The arms that carry an aircraft's camera ball need covers on their outer faces, against rain and wind at 25 m/s. Sideways distances are from the ball's centre. Each arm is 3 mm thick, from 39.5 to 42.5; its end is a disc of 67 mm round the tilt axis, and a strip 40 mm wide leads up from it. It has two M2.5 threads on the level of the axis, 28 mm ahead and behind. Inside the cover, an axle's flange of 26 mm with its screw heads stands out to 46.5. On one side eight leads, 0.5 mm each, come down the arm's face and bow out to 50 before they enter the axle. The body's opening leaves 59 to each side. 600 covers a year, light and removable.

I make the cover a shallow cone, 74 mm across at the arm and 28 mm at its flat end, 54 mm from the ball's centre. It guides the air round the arm and leaves 5 mm to the body's opening. Inside, the hollow reaches 52.4 mm, which clears the axle's screws and the bow of the leads.

The rim reaches over the arm's edge in a recess of 67.6 mm, so the seam is lapped against rain. The disc guides the cover on with 0.3 mm of play all round; the screws, with 0.2 mm in their holes, set its place. A gap 40.6 mm wide lets the arm's strip out at the top. In the middle of this gap a groove 6 mm wide and 1.6 mm deep passes the leads. Both sides get the groove, so one part fits either arm.

Two M2.5 × 5 screws sit in counterbores with 2 mm of material under their heads, which leaves 3 mm for the arm's thread. PA12 is light, and printing forms the recesses and the thin cone without a mould. The counterbores, 5.2 mm across, set the hollow's width at the arm: 50 mm would leave only 0.4 mm of wall beside each, and printed PA12 needs about 0.8 mm. I make the hollow 49 mm across there, which leaves 0.9 mm and still clears the axle and the leads.

CAD program (CadQuery, mm):

```python
"""Cheek. A conical cover on the arm's outer face. z runs outward along the tilt axis from the ball's centre, and -x is up."""

import cadquery as cq

CLEAR = {2: 2.4, 2.5: 2.9, 3: 3.4, 4: 4.5}
YOKE_T = 3
YOKE_X = 39.5
YOKE_HALF = 20
CHEEK_R = 37
CHEEK_X = 54
CHEEK_FLAT = 14
CHEEK_SCREWS = ((-28, 0), (28, 0))


def block(x0, x1, y0, y1, z0, z1):
    return cq.Workplane("XY", origin=(x0, y0, z0)).box(x1 - x0, y1 - y0, z1 - z0, centered=False)


def spin(outside):
    """Revolves an outline of (diameter, z) about z."""
    points = [(0, outside[0][1])] + [(d / 2, z) for d, z in outside] + [(0, outside[-1][1])]
    return cq.Workplane("XZ").polyline(points).close().revolve(360, (0, 0, 0), (0, 1, 0))


CHEEK_SEAT = YOKE_X + YOKE_T + 2

face = YOKE_X + YOKE_T
screws = [(z, y) for y, z in CHEEK_SCREWS]

result = (
    spin([(2 * CHEEK_R, YOKE_X + 0.5), (2 * CHEEK_R, face + 0.5), (2 * CHEEK_R - 20, face + 7), (2 * CHEEK_FLAT, CHEEK_X)])
    .cut(spin([(2 * CHEEK_R - 6.4, YOKE_X), (2 * CHEEK_R - 6.4, face), (2 * CHEEK_R - 25, face), (2 * CHEEK_R - 25, face + 5.4), (2 * CHEEK_FLAT, CHEEK_X - 1.6)]))  # leaves 0.9 beside each counterbore
    .cut(block(-CHEEK_R - 1, 0, -YOKE_HALF - 0.3, YOKE_HALF + 0.3, YOKE_X, face))
    .cut(block(-CHEEK_R - 1, 0, -3, 3, face - 1, face + 1.6))  # cable way
    .cut(cq.Workplane("XY", origin=(0, 0, face)).pushPoints(screws).circle(CLEAR[2.5] / 2).extrude(10))
    .cut(cq.Workplane("XY", origin=(0, 0, CHEEK_SEAT)).pushPoints(screws).circle(5.2 / 2).extrude(10))
)
```
